A push button on a handheld tool stops the spindle from turning while a nut is tightened on it. Please design the pin that does the holding. Heights are from the spindle's axis.

- Spindle: 10 mm across, with a 3.6 mm cross hole.
- Guide: a 3.2 mm hole from height 5.5 to 7.6.
- Return spring: 3.6 mm inside, from 7.6 to 15.4, round the pin.
- Button: plastic, moulded round the pin's outer end. It is solid from 15.4 to its top, which slopes by 18° and lies at 20 on the pin's axis. It has to cover the end.

The button travels 2.5 mm inward. At rest the pin must clear the spindle. The nut takes 0.7 N·m, all of it held here, and the thumb may press with 10 N. We build 5,000 tools a year, with one pin in each.

At rest the tip stands at height 5.6, which is 0.6 mm clear of the spindle. Pressed, it reaches 3.1 and enters the cross hole by 1.9 mm. The torque acts about 4 mm from the axis, so the pin takes 700/4 = 175 N. Across 3 mm that is 25 MPa in shear, and about 100 MPa in bending where the pin leaves its guide.

The load sits on a short edge, so the pin is 420 stainless, hardened to 48 HRC. It is turned from bar, 3 mm in diameter and 12.4 mm long, and slides in the guide with 0.2 mm play. A 0.4 mm chamfer leads it into the hole.

The other end reaches height 18 and leaves at least 1.5 mm of button above it. A groove 1 mm wide and 2.2 mm across lies in the moulded length. Plastic fills it and keeps the pin from pulling out.

CAD program (CadQuery, mm):

```python
"""Lock pin. z = 0 is its tip, which at rest stands 5.6 mm from the spindle's axis."""

import cadquery as cq

PIN_D = 3
PIN_L = 12.4
PIN = [(PIN_D - 0.8, 0), (PIN_D, 0.4), (PIN_D, PIN_L)]
PIN_GROOVES = [(2.2, PIN_L - 1.8, 1)]

profile = [(d / 2, z) for d, z in PIN] + [(0, PIN_L), (0, 0)]
piece = cq.Workplane("XZ").polyline(profile).close().revolve(360, (0, 0), (0, 1))

for d, z, width in PIN_GROOVES:
    groove = (
        cq.Workplane("XY", origin=(0, 0, z))
        .circle(PIN_D)
        .circle(d / 2)
        .extrude(width)
    )
    piece = piece.cut(groove)

result = piece
```
